Design the seal for the rear door of a machine that is hosed down every day (IP65). The door is a shallow tray. It closes against a raised collar of 3.04 mm sheet that stands round the opening.

All sizes are centred on the door. The collar measures 360 × 1000 mm outside, with corners of about 6 mm radius. With the six locks shut, its edge stands 3.78 mm from the door's inner face. Between its flanges, that face is 379 × 1057 mm. Two holes of 8.4 mm for the hanging pegs lie at 178 mm to either side and 517 mm up, and must stay outside the seal. The lock nuts reach 159 mm from the centre line.

The door comes off for service many times in the machine's life, and the seal must stay on it. One per machine, 300 a year.

A butt joint in the seal is where a hose finds its way in, so I make the frame in one piece. Closed-cell foam 6 mm thick is squeezed to 3.78 mm, which is 37 percent. It still works between 25 and 40 percent, so the gap may vary from 3.6 to 4.5 mm as the sheet metal comes out.

The strip is 18 mm wide and centred on the collar's edge. That leaves 7.5 mm on each side for a door that hangs a little off. Outside it measures 375 × 1015 mm, 2 mm clear of the side flanges and about 5 mm below the peg holes. Inside it clears the lock nuts by 10 mm.

A steel rule die cuts the whole frame in one stroke and is a cheap tool. The gasket is glued to the door.

CAD program (CadQuery, mm):

```python
"""Door gasket. Foam; the collar's edge squeezes its middle by a good third"""

import cadquery as cq

SHEET = 3.04
OPENING_W = 330
OPENING_H = 970
COLLAR_W = OPENING_W + 30
COLLAR_H = OPENING_H + 30
GASKET_W, GASKET_T = 18, 6


def panel(width, height, radius):
    """A rectangle with round corners."""
    return cq.Workplane("YZ").rect(width, height).extrude(-GASKET_T).edges("|X").fillet(radius)


width, height = COLLAR_W - SHEET, COLLAR_H - SHEET
gasket = panel(width + GASKET_W, height + GASKET_W, 5).cut(
    panel(width - GASKET_W, height - GASKET_W, 3)
)

result = gasket
```
